A robot's wrist needs a carrier for a 10 kg quartz boat with a round base of 296 mm. The boat's centre is 219 mm ahead of the wrist axis (0, 0), at y = -219. The station's stand, 215 mm across, enters from the front.

- Wrist shaft: 47 mm flange, six M5 threads on a 37 mm circle, two 4 mm dowels. Its end lies 7.5 mm below the carrier's upper face, and a 67 mm collar round it dips in 5 mm.
- Three levelling screws, M6 × 0.75, at (±128, -287) and (0, -74).
- Two tip pieces under the front ends, M4 at (±135, -242) and (±135, -170).
- Load sensor at (-42, -92), heading sensor on an M4 stud at (-42, 30), their wires led to the wrist under a thin cover.

It's drawn boat side down. Upper face to boat: 35 mm at most, 8 of it for supports. Nothing may pass 410 mm from the axis. Keep it light and stiff. 150 a year.

The stand enters from the front, so the shape is a fork: two tines round a half-circle of radius 122 mm, which leaves 14.5 mm beside the stand. It's 298 mm wide.

6061 keeps it light. A plasma-cut blank saves milling away the opening, and the mill does the rest in two set-ups.

Thickness is 22 mm. The wrist's seat takes 7.5 of that, and the remaining 14.5 mm holds the sunk M5 heads with 8.5 mm of metal under them. A recess of 69 mm, 6 deep, clears the collar.

The tines are 27 mm wide at the narrowest. Each front support carries about 33 N. Even if only 16.5 mm of the thickness counted, a tine 145 mm long would bend less than 0.05 mm.

The broad rear part is stiffer than it needs to be, so two pockets 19 mm deep leave a 3 mm skin. They open toward the boat's side, and the upper face stays smooth. Between them a solid spine carries the groove for the sensor wires.

The part in build123d (millimetres):

```python
"""Fork."""

from math import cos, hypot, radians, sin, tan
from typing import NamedTuple
from build123d import *

def polar(radius, angle):
    return radius * cos(radians(angle)), radius * sin(radians(angle))


def circle_of(pcd, angles, x=0):
    return [(x + polar(pcd / 2, a)[0], polar(pcd / 2, a)[1]) for a in angles]


LEAD = 0.5  # lead-in of bores and pilots
CLAMP_GAP = 0.5  # left open under whatever clamps a bearing; a ring that is 0.1 narrow, in a seat that is 0.05 too deep, still leaves 0.35
PITCH = {2: 0.4, 3: 0.5, 4: 0.7, 5: 0.8, 6: 0.75, 8: 1.25, 12: 1, 25: 1}  # ISO metric; M6, M12 and M25 are fine threads
CLEAR = {2: 2.4, 3: 3.4, 4: 4.5, 5: 5.5}
SIX_BETWEEN = range(30, 360, 60)
UP, DOWN = (0, 0, 1), (0, 0, -1)
GAP, LID_T = 2, 6
TIP_T, PAD_PROUD = 7, 1
GUIDE_PROUD = 5  # the boat's guides stand this far past its pads
TIP_Z = GUIDE_PROUD + PAD_PROUD
FORK_Z, FORK_T = TIP_Z + TIP_T, 22
LINK2_Z = FORK_Z + FORK_T + GAP + LID_T
JOINT_BEARING = (30, 55, 10, 41.2)  # RB3010 crossed roller
CORD_SLIT = 3.4
CORD_PLUG_L = 8
CORD_SOCKET_L = 11
FORK_SOCKET_X = -20
WRIST_RECESS_D = 69
WRIST_PILOT_H = 1.5
JOINT_FLANGE_D = 47
JOINT_FLANGE_H = 6
JOINT_BORE = 16
JOINT_PCD = 37
DOWEL_D = 4
DOWEL_L = 10
JOINT_TOP = JOINT_FLANGE_H + JOINT_BEARING[2]
WRIST_Z = LINK2_Z + CLAMP_GAP - JOINT_TOP
WRIST_SUNK = FORK_Z + FORK_T - WRIST_Z
FORK_HALF, OPENING_R, LOAD_Y, TIP_Y, TIP_CHAMFER = 149, 122, -219, -299, 5
FORK_KNEE_Y, FORK_BACK_Y, FORK_BACK_HALF, FORK_BACK_R = -115, 46, 77, 30
RECESSES, RECESS_DEEP, RECESS_H, RECESS_R = ((33, 61), (133, 168)), 12, 5.5, 3.5
SENSOR_RECESS_X, SENSOR_RECESS_Y, SENSOR_RECESS_H = (-51, -17), -80, 3.5
LOAD_SENSOR_AT = (-42, -92)
LOAD_SENSOR_HOLES = (-3, 5)
HEADING_AT = (-42, 30)
HEADING_STUD_L = 7
HEADING_LEAD_AT = (HEADING_AT[0], HEADING_AT[1] - 5)
FORK_GROOVE_W, FORK_GROOVE_H, FORK_BOLT_SEAT = 8, 4.3, 6
SOCKET_BAY_W, SOCKET_BAY_PLAY = 5, 0.8  # the cover shuts the cord's plug and socket in a bay, whose ends keep them mated
FORK_POCKET_H, FORK_POCKET_R, FORK_POCKET_TIP = 19, 7, [(140, -117), (140, -142), (123, -142), (76, -92)]
FORK_POCKETS = {1: [(38, -76), (38, 37), (71, 37)], -1: [(57, -85), (57, 30), (74, 30)]}  # the spine carries the sensor's groove
FORK_COVER_SCREWS = [(side * x, y) for side in (1, -1) for x, y in ((144, -141), (121, -65), (88, 9))] + [(-48, 40), (20, 40), (-51.5, -70), (20, -76)]
TIP_SCREWS = [(side * 135, y) for side in (-1, 1) for y in (-242, -170)]
PAD_D = 6
BOAT_D, PAD_ANGLE = 296, 28  # the boat's round base stands on three pads under its rim, its centre at least 68 inside each tipping line
PADS = [(x, LOAD_Y + y) for x, y in circle_of(BOAT_D - PAD_D, (180 + PAD_ANGLE, -PAD_ANGLE, 90))]
PAD_THREAD = 6
PAD_THREAD_L = 13


class Holes(NamedTuple):
    """Holes of one size. kind: drilled, reamed or tapped; depth: of the full size; seat: (d, depth) of a counterbore, (d,) of a countersink."""
    name: str
    kind: str
    d: float
    at: list
    into: tuple
    depth: float
    through: bool = False
    seat: tuple = ()

    @property
    def drill_d(self):
        return {"drilled": self.d, "reamed": round(self.d - 0.2, 1)}.get(self.kind) or round(self.d - PITCH[self.d] + 0.01, 1)

    @property
    def drill_depth(self):
        return self.depth + (0 if self.through else 3 * PITCH[self.d] + 0.5 if self.kind == "tapped" else 1.5 * (self.kind == "reamed"))


def on(z, points):
    return [(x, y, z) for x, y in points]


JOINT_BOLTS, JOINT_DOWELS = circle_of(JOINT_PCD, SIX_BETWEEN), circle_of(JOINT_PCD, (0, 180))
LOAD_SENSOR_SCREWS = [(LOAD_SENSOR_AT[0], LOAD_SENSOR_AT[1] + y) for y in LOAD_SENSOR_HOLES]
M5_SEAT = (9.5, 5.2)
FORK_HOLES = [
    Holes("wrist shaft", "drilled", CLEAR[5], on(0, JOINT_BOLTS), UP, FORK_T - WRIST_SUNK, True, (M5_SEAT[0], FORK_BOLT_SEAT)),
    Holes("heading sensor", "tapped", 4, on(FORK_T, [HEADING_AT]), DOWN, HEADING_STUD_L + 1.5),
    Holes("heading sensor's lead", "drilled", 2.5, on(FORK_T, [HEADING_LEAD_AT]), DOWN, FORK_T - FORK_GROOVE_H, True),
    Holes("tip pieces", "tapped", 4, on(0, TIP_SCREWS), UP, 11),
    Holes("levelling screws", "tapped", PAD_THREAD, on(0, PADS), UP, PAD_THREAD_L),
    Holes("cover", "tapped", 3, on(0, FORK_COVER_SCREWS), UP, 6.5),
    Holes("load sensor", "tapped", 2, on(SENSOR_RECESS_H, LOAD_SENSOR_SCREWS), UP, 6),
    Holes("wrist dowels", "reamed", DOWEL_D, on(FORK_T - WRIST_SUNK, JOINT_DOWELS), DOWN, DOWEL_L / 2)]
BASE = (Align.CENTER, Align.CENTER, Align.MIN)


def drill(patterns):
    """Cuts hole patterns in the part that is being built."""
    for h in patterns:
        r, tip = h.drill_d / 2, h.drill_d / 2 / tan(radians(59))
        mouth = {0: lambda: [(h.d / 2, 0)],
                 1: lambda: [(h.seat[0] / 2, 0), (h.d / 2, (h.seat[0] - h.d) / 2)],
                 2: lambda: [(h.seat[0] / 2, 0), (h.seat[0] / 2, h.seat[1]), (h.d / 2, h.seat[1])]}[len(h.seat)]()
        floor = [(0, h.depth)] if h.through else [(r, h.depth), (r, h.drill_depth), (0, h.drill_depth + tip)]
        with BuildPart(mode=Mode.PRIVATE) as hole:
            revolve(section([(0, 0), *mouth, (h.d / 2, h.depth), *floor]), Axis.Z)
        with Locations(*(Plane(p, z_dir=h.into) for p in h.at)):
            add(hole.part, mode=Mode.SUBTRACT)


def chamfered(points):
    """Corners (r, z), or (r, z, chamfer), as a plain list of points."""
    plain = []
    for before, p, after in zip(points[-1:] + points[:-1], points, points[1:] + points[:1]):
        for other in (before, after) if len(p) > 2 else (None,):
            share = p[2] / hypot(other[0] - p[0], other[1] - p[1]) if other else 0
            plain.append((p[0] + share * (other[0] - p[0]), p[1] + share * (other[1] - p[1])) if other else p)
    return [p for p, q in zip(plain, plain[1:] + plain[:1]) if hypot(p[0] - q[0], p[1] - q[1]) > 1e-6]


def section(points):
    """Half a section through a round piece."""
    with BuildSketch(Plane.XZ, mode=Mode.PRIVATE) as half:
        Polygon(*chamfered(points), align=None)
    return half.sketch


def outline(points):
    """A plan through corners (x, y), or (x, y, radius)."""
    if sum(p[0] * q[1] - p[1] * q[0] for p, q in zip(points, points[1:] + points[:1])) < 0:
        points = points[::-1]
    with BuildSketch(mode=Mode.PRIVATE) as plan:
        Polygon(*(p[:2] for p in points), align=None)
        for x, y, radius in (p for p in points if len(p) > 2):
            fillet(plan.vertices().sort_by_distance((x, y, 0))[0], radius)
    return plan.sketch


def raise_from(z, plan, height, mode=Mode.ADD):
    extrude(Pos(0, 0, z) * plan, height, dir=UP, mode=mode)


def pocket(z, plan, height):
    raise_from(z, plan, height, Mode.SUBTRACT)


def bore(at, d, mouth, floor, lead=LEAD):
    """A round seat with a lead-in at its mouth."""
    way = 1 if floor > mouth else -1
    with BuildPart(mode=Mode.PRIVATE) as seat:
        revolve(section([(0, mouth), (d / 2 + lead, mouth), (d / 2, mouth + way * lead), (d / 2, floor), (0, floor)]), Axis.Z)
    with Locations(at):
        add(seat.part, mode=Mode.SUBTRACT)


def slot(start, end, width):
    with BuildSketch(mode=Mode.PRIVATE) as plan:
        SlotCenterPoint(((start[0] + end[0]) / 2, (start[1] + end[1]) / 2), end, width)
    return plan.sketch


def fork_plan():
    side = [(OPENING_R, LOAD_Y), (OPENING_R, TIP_Y + TIP_CHAMFER), (OPENING_R + TIP_CHAMFER, TIP_Y), (FORK_HALF - TIP_CHAMFER, TIP_Y), (FORK_HALF, TIP_Y + TIP_CHAMFER),
            (FORK_HALF, FORK_KNEE_Y), (FORK_BACK_HALF, FORK_BACK_Y, FORK_BACK_R)]
    with BuildSketch(mode=Mode.PRIVATE) as plan:
        add(outline(side + [(-x, *rest) for x, *rest in side[::-1]]))
        with Locations((0, LOAD_Y)):
            Circle(OPENING_R, mode=Mode.SUBTRACT)
    return plan.sketch


def recess_plan(start, end):
    """A sector of the opening's rim."""
    inner, outer = OPENING_R - RECESS_DEEP, OPENING_R + RECESS_DEEP
    with BuildSketch(mode=Mode.PRIVATE) as plan:
        with BuildLine():
            rim = CenterArc((0, LOAD_Y), outer, start, end - start)
            mouth = CenterArc((0, LOAD_Y), inner, start, end - start)
            Line(mouth @ 0, rim @ 0)
            Line(mouth @ 1, rim @ 1)
        make_face()
        fillet(plan.vertices().sort_by_distance((0, LOAD_Y, 0))[2:], RECESS_R)
    return plan.sketch


def sensor_recess_plan():
    (left, right), front = SENSOR_RECESS_X, LOAD_Y + OPENING_R - 2 * RECESS_DEEP
    return outline([(left, front), (right, front), (right, SENSOR_RECESS_Y, RECESS_R), (left, SENSOR_RECESS_Y, RECESS_R)])


def fork_groove_plans():
    """The groove of the sensors' leads, the bay of their socket, and the cord's slit through it to the wrist."""
    x, inset = LOAD_SENSOR_AT[0], SOCKET_BAY_W / 2 - SOCKET_BAY_PLAY
    return [slot((x, SENSOR_RECESS_Y + 1), HEADING_LEAD_AT, FORK_GROOVE_W),
            slot((FORK_SOCKET_X - CORD_SOCKET_L + inset, 0), (FORK_SOCKET_X + CORD_PLUG_L - inset, 0), SOCKET_BAY_W), slot((x, 0), (0, 0), CORD_SLIT)]


def fork_pocket_plans():
    return [outline([(side * x, y, FORK_POCKET_R) for x, y in corners + FORK_POCKET_TIP]) for side, corners in FORK_POCKETS.items()]


with BuildPart() as fork:
    raise_from(0, fork_plan(), FORK_T)
    for start, end in RECESSES:
        pocket(0, recess_plan(start, end), RECESS_H)
    pocket(0, sensor_recess_plan(), SENSOR_RECESS_H)
    for plan in fork_groove_plans():
        pocket(0, plan, FORK_GROOVE_H)
    for plan in fork_pocket_plans():
        pocket(0, plan, FORK_POCKET_H)
    bore((0, 0), WRIST_RECESS_D, FORK_T, FORK_T - WRIST_SUNK + WRIST_PILOT_H)
    bore((0, 0), JOINT_FLANGE_D, FORK_T - WRIST_SUNK + WRIST_PILOT_H, FORK_T - WRIST_SUNK, 0.3)
    Cylinder(JOINT_BORE / 2, FORK_T, align=BASE, mode=Mode.SUBTRACT)
    drill(FORK_HOLES)

result = fork.part
```
